A mast on a shaking tank cage carries a pump, an air regulator and a filler neck, about 4 kg in all, up to 0.8 m high. It needs a brace against swaying. Ten are needed a year.

Datum: the corner where the mast's side face meets the top of the spur, a horizontal arm at its foot. Mast and spur are 40 mm square steel tube with 2 mm walls, in one plane. The spur runs 205 mm out from the mast and has a plastic plug in its end. On the same side of the mast a shelf sticks out, its underside 284 mm above the spur, with screws that are reached from below, beside the mast's width. The table shakes at 5 m/s² and tilts up to 20°. The whole cage is welded and painted.

The sideways push is about 4 × (5 + 9.81 × sin 20°) = 33 N at the top. Levered on the brace it makes under 200 N, which any tube bears. Stiffness and easy welding decide, so the brace is the same 40 × 40 × 2 mm S235 tube as its neighbours. It is mitred at both ends and lies flush with them.

It leans 37° from the mast. Its axis meets the spur 175 mm out and the mast 232 mm up, and is 291 mm long. The cut foot ends 5 mm before the end of the spur, which leaves room for the weld. The cut top ends at 265 mm, 19 mm below the shelf. This is nearly the widest triangle that fits the corner.

Being no wider than the mast, the brace leaves the shelf's screws free.

The part in build123d (millimetres):

```python
"""Brace. z runs up its axis to the mast, from the top of the spur 175 mm out from the datum corner; +x is the side that faces that corner."""

import math
from build123d import *

SQUARE = 40
SQUARE_WALL = 2
SQUARE_CORNER = 4
SPUR_L = 205
BRACE_ANGLE = 37


def square_tube(side=SQUARE):
    with BuildSketch() as sketch:
        RectangleRounded(side, side, SQUARE_CORNER)
        RectangleRounded(side - 2 * SQUARE_WALL, side - 2 * SQUARE_WALL, SQUARE_CORNER - SQUARE_WALL, mode=Mode.SUBTRACT)
    return sketch.sketch


BRACE_RUN = SPUR_L - 5 - SQUARE / 2 / math.cos(math.radians(BRACE_ANGLE))
BRACE_L = BRACE_RUN / math.sin(math.radians(BRACE_ANGLE))

with BuildPart() as brace:
    extrude(square_tube(), amount=2 * BRACE_L, both=True)
    split(bisect_by=Plane((0, 0, 0), z_dir=Vector(0, 0, 1).rotate(Axis.Y, -BRACE_ANGLE)))
    split(bisect_by=Plane((0, 0, BRACE_L), z_dir=Vector(0, 0, 1).rotate(Axis.Y, 90 - BRACE_ANGLE)), keep=Keep.BOTTOM)

result = brace.part
```
